Gas is let back into a vacuum oven through a needle valve behind its front sheet. We need the piece in which the needle screws, and which also closes the valve and holds it to the sheet.

All heights start at the back of the sheet and count toward the user.
- Needle, shut: stainless, thread M10 × 1 from −6 to 8, a shoulder of 8.7 mm at 11.5, then a 7.94 mm shaft. It must open by four turns, then stop, and never come out.
- Valve body: top at −5, four M3 holes at a radius of 12.5 mm, and a 14 mm packing box filled up to −7.
- Sheet: 1 mm thick, hole 18.5 mm, covered by 0.5 mm film. An M18 × 1 collar, 14 mm high, clamps it from outside.
- A 3 mm dowel stands 14 mm off the axis, midway between two of these holes, in body and sheet.
- The knob begins at 23.
- About 0.3 N m by hand, without grease, at up to 40 °C.
- Yearly need: 300.

Four turns of 1 mm lift the needle by 4 mm, and the sleeve has to guide, stop and retain it. Stainless threads tend to gall when they run dry on stainless, so this one is brass, turned and nickel-plated.

The needle enters from below. Its M10 × 1 thread runs from −7 to 13.5, so all 14 mm of the needle's thread stay engaged from shut to open. At 15.5 the hole narrows to 8 mm. The needle's 8.7 mm shoulder starts at 11.5 and meets this lip after exactly 4 mm, and can't pass it. Above the lip, 5.5 mm of plain bore steady the shaft.

Nose, bore and needle thread are cut in one chucking, which keeps the needle in line with its seat. The nose holds the packing down. The 34 mm flange fills the 5 mm between body and sheet; its screw heads are sunk, and the dowel through it stops the valve turning with the knob. The outer M18 × 1 thread takes the collar.

The model, in CadQuery:

```python
"""Needle sleeve."""

import cadquery as cq

CLEAR = {3: 3.4, 4: 4.5, 5: 5.5, 6: 6.6, 8: 9}
RELIEF = 2
SHEET = 1
VALVE_TOP = -5
STEM_D = 8
PACKING_D, PACKING_Z = 14, (-8.5, -7)
SLEEVE_D, SLEEVE_TOP, SLEEVE_FLANGE = 18, 21, 34
SLEEVE_SCREWS = (12.5, 45, 360, 4)
SLEEVE_SINK = (6, 3.2)
STOP_D = 3
DOWEL_X = -14
NEEDLE_D = 10
NEEDLE_COLLAR = 11.5
NEEDLE_LIFT = 4
NEEDLE_ROOM = NEEDLE_COLLAR + NEEDLE_LIFT


def screwed_end(d, pitch, shoulder, end):
    """Profile of a male thread, from the relief at its shoulder to the chamfer at its end."""
    step, root = pitch if end > shoulder else -pitch, d / 2 - 0.75 * pitch
    return [(root, shoulder), (root, shoulder + RELIEF * step), (d / 2, shoulder + RELIEF * step), (d / 2, end - 0.75 * step), (root, end)]


def sleeve():
    """Bonnet and panel bush in one. Its flange is screwed down on the body, and the dowel keys it to body and panel; its thread carries the collar."""
    bore, nose, r, rim = STEM_D / 2, PACKING_D / 2 - 0.05, SLEEVE_D / 2, SLEEVE_FLANGE / 2
    profile = [
        (bore, PACKING_Z[1]),
        (nose, PACKING_Z[1]),
        (nose, VALVE_TOP),
        (rim, VALVE_TOP),
        (rim, 0),
        (r, 0),
        (r, SHEET),
        *screwed_end(SLEEVE_D, 1, SHEET, SLEEVE_TOP),
        (bore, SLEEVE_TOP),
    ]
    return (
        cq.Workplane("XZ")
        .polyline(profile)
        .close()
        .revolve(360, (0, 0, 0), (0, 1, 0))
        .copyWorkplane(cq.Workplane("XY"))
        .polarArray(*SLEEVE_SCREWS)
        .cboreHole(CLEAR[3], *SLEEVE_SINK)
        .copyWorkplane(cq.Workplane("XY"))
        .pushPoints([(DOWEL_X, 0)])
        .hole(STOP_D + 0.1)
    )


needle_bore = (
    cq.Workplane("XY", origin=(0, 0, PACKING_Z[1]))
    .circle((NEEDLE_D - 1) / 2)
    .extrude(NEEDLE_ROOM - PACKING_Z[1])
    .copyWorkplane(cq.Workplane("XY", origin=(0, 0, PACKING_Z[1])))
    .circle(NEEDLE_D / 2)
    .extrude(NEEDLE_ROOM - RELIEF - PACKING_Z[1])
)

result = sleeve().cut(needle_bore)
```
